Design the middle piece of the plate that spreads a welding robot's tipping load over a concrete floor. Two segments, welded on along straight seams, complete the disc. Measured from the robot's axis, the base stands on a ring of 800 to 990 mm diameter. On a 920 mm circle it has eight M24 screws, 7.5° either side of 45°, 135°, 225° and 315°, and 20 mm pins at 45° and 225°; all enter 30 mm. Sixteen M20 anchors with 60 mm washers stand on a 1,390 mm circle, from 11.25° in steps of 22.5°, and four M16 jacking screws on a 1,440 mm circle, from 22.5° in steps of 90°. A crash tips the robot with 40 kN m. Water drips from the base at 500 mm diameter. The disc must fit a 1.9 m square, and the cutting table is 1,250 mm wide. 400 are needed a year.

The plate needs area and thread depth more than strength, so I use S235, flame-cut, then drilled and ground after the segments are welded on. That way one set-up gives a flat seat and true hole circles.

The disc is 1,500 mm across, which leaves 25 mm outside the anchor washers. Its middle is cut 1,230 mm wide to fit the table. The seams then lie well outside the base, and 12 of the 16 anchors and two of the jacking screws fall on this piece.

40 mm plate, ground to 39.5 mm, holds the full 30 mm of screw. In a crash each M24 pulls 2 × 40 / (8 × 0.46) = 22 kN, and each anchor 2 × 40 / (16 × 0.695) = 7 kN. A 700 mm hole stays clear of the base's ring, saves 119 kg and lets the drips through.

CAD program (build123d, mm):

```python
"""Floor plate."""

import math
from collections import namedtuple
from build123d import *

LEAD_IN = 0.5
SNUG = 0.03
PORT = 14
FINE = {PORT: 1.5, 25: 1.5}
PITCH = {3: 0.5, 4: 0.7, 5: 0.8, 6: 1, 8: 1.25, 10: 1.5, 12: 1.75, 16: 2, 20: 2.5, 24: 3, **FINE}
CLEAR = {3: 3.4, 4: 4.5, 5: 5.5, 6: 6.6, 8: 9, 10: 11, 12: 13.5, 16: 17.5, 20: 22, 24: 26}
PLATE_D, PLATE_T, PLATE_HOLE = 1500, 39.5, 700  # 40 plate, ground flat on top
PLATE_SEAM = 615
ANCHOR_R, ANCHORS, JACK_R = 695, 16, 720
BOLT_R = 460
X, Y, Z = Vector(1, 0, 0), Vector(0, 1, 0), Vector(0, 0, 1)
ORIGIN = Vector(0, 0, 0)


def polar(radius, angle, centre=(0, 0)):
    return centre[0] + radius * math.cos(math.radians(angle)), centre[1] + radius * math.sin(math.radians(angle))


Cut = namedtuple("Cut", "kind spots way d depth inner", defaults=(0, 0))


def plane(spot, way, across=None):
    return Plane(origin=spot, x_dir=across or (Y if abs(way.X) > 0.99 else X - way * way.X), z_dir=way)


def ring(centre, way, radius, count=0, start=0, angles=None):
    """Spots on a pitch circle."""
    return [plane(centre, way).from_local_coords(polar(radius, a)) for a in angles or [start + k * 360 / count for k in range(count)]]


def outline(points):
    """A closed sketch through points (u, v) or (u, v, corner radius)."""
    if sum(a[0] * b[1] - a[1] * b[0] for a, b in zip(points, [*points[1:], points[0]])) < 0:
        points = points[::-1]
    with BuildSketch() as sketch:
        Polygon(*[p[:2] for p in points], align=None)
        for p in points:
            if len(p) > 2:
                fillet(sketch.vertices().sort_by_distance((p[0], p[1], 0))[0], p[2])
    return sketch.sketch


def oblong(u0, v0, u1, v1, radius=0):
    return outline([(u, v, radius) if radius else (u, v) for u, v in ((u0, v0), (u1, v0), (u1, v1), (u0, v1))])


def slab(sketch, low, high, on=Plane.XY, mode=Mode.ADD, taper=0):
    return extrude(on.offset(low) * sketch, abs(high - low), dir=on.z_dir * math.copysign(1, high - low), taper=taper, mode=mode)


def spun(profile, spot=ORIGIN, way=Z, mode=Mode.ADD):
    """A half section (radius, height) revolved about `way`."""
    out = plane(spot, way).x_dir
    return revolve(Plane(origin=spot, x_dir=out, z_dir=out.cross(way)) * outline(profile), Axis(spot, way), mode=mode)


def tube(bore, d, low, high):
    return [(bore / 2, low), (d / 2, low), (d / 2, high), (bore / 2, high)]


def machine(cuts):
    """Takes the features out of the piece that is being built: faces and counterbores, then seats, then holes."""
    for kinds in (("pad", "sink"), ("seat",), ("drill", "blind", "cone", "ream"), ("tap",)):
        tools = []
        for cut in cuts:
            if cut.kind in kinds and cut.depth and cut.spots:
                r, depth = cut.d / 2, cut.depth
                edge = {"seat": LEAD_IN, "cone": r}.get(cut.kind)
                wall = [(r + edge, 0), (r, edge), (r, depth)] if edge else [(r, 0), (r, depth)]
                if cut.kind == "tap":
                    wall += [(r - PITCH[cut.d] / 2, depth + more) for more in (0, 3 * PITCH[cut.d])]
                tool = Solid.revolve(Face(Wire.make_polygon([(u, 0, v) for u, v in [(0, 0), *wall, (0, wall[-1][1] + 0.6 * r * (cut.kind == "blind"))]])), 360, Axis.Z)
                tools += [plane(spot, cut.way if cut.kind == "pad" else -cut.way) * tool for spot in cut.spots]
        if tools:
            add(tools, mode=Mode.SUBTRACT)


evenly = lambda count, start=0: [start + k * 360 / count for k in range(count)]
ANCHOR_SPOTS = ring(ORIGIN, Z, ANCHOR_R, ANCHORS, 180 / ANCHORS)
BOLT_SPOTS = ring(ORIGIN, Z, BOLT_R, angles=[a + b for a in evenly(4, 45) for b in (-7.5, 7.5)])
PIN_SPOTS = ring(ORIGIN, Z, BOLT_R, 2, 45)
FLOOR_HOLES = (("drill", ANCHOR_SPOTS, CLEAR[20]), ("tap", BOLT_SPOTS, 24), ("ream", PIN_SPOTS, 20 - SNUG), ("tap", ring(ORIGIN, Z, JACK_R, 4, 22.5), 16))


def floor_cuts(low, high, thickness):
    return [Cut(kind, [s + Z * thickness for s in spots if low < s.Y < high], Z, d, thickness) for kind, spots, d in FLOOR_HOLES]


low = -PLATE_SEAM
high = PLATE_SEAM
thickness = PLATE_T

with BuildPart() as floor:
    spun(tube(PLATE_HOLE, PLATE_D, 0, thickness))
    slab(oblong(-PLATE_D, low, PLATE_D, high), 0, thickness, mode=Mode.INTERSECT)
    machine(floor_cuts(low, high, thickness))

result = floor.part
```
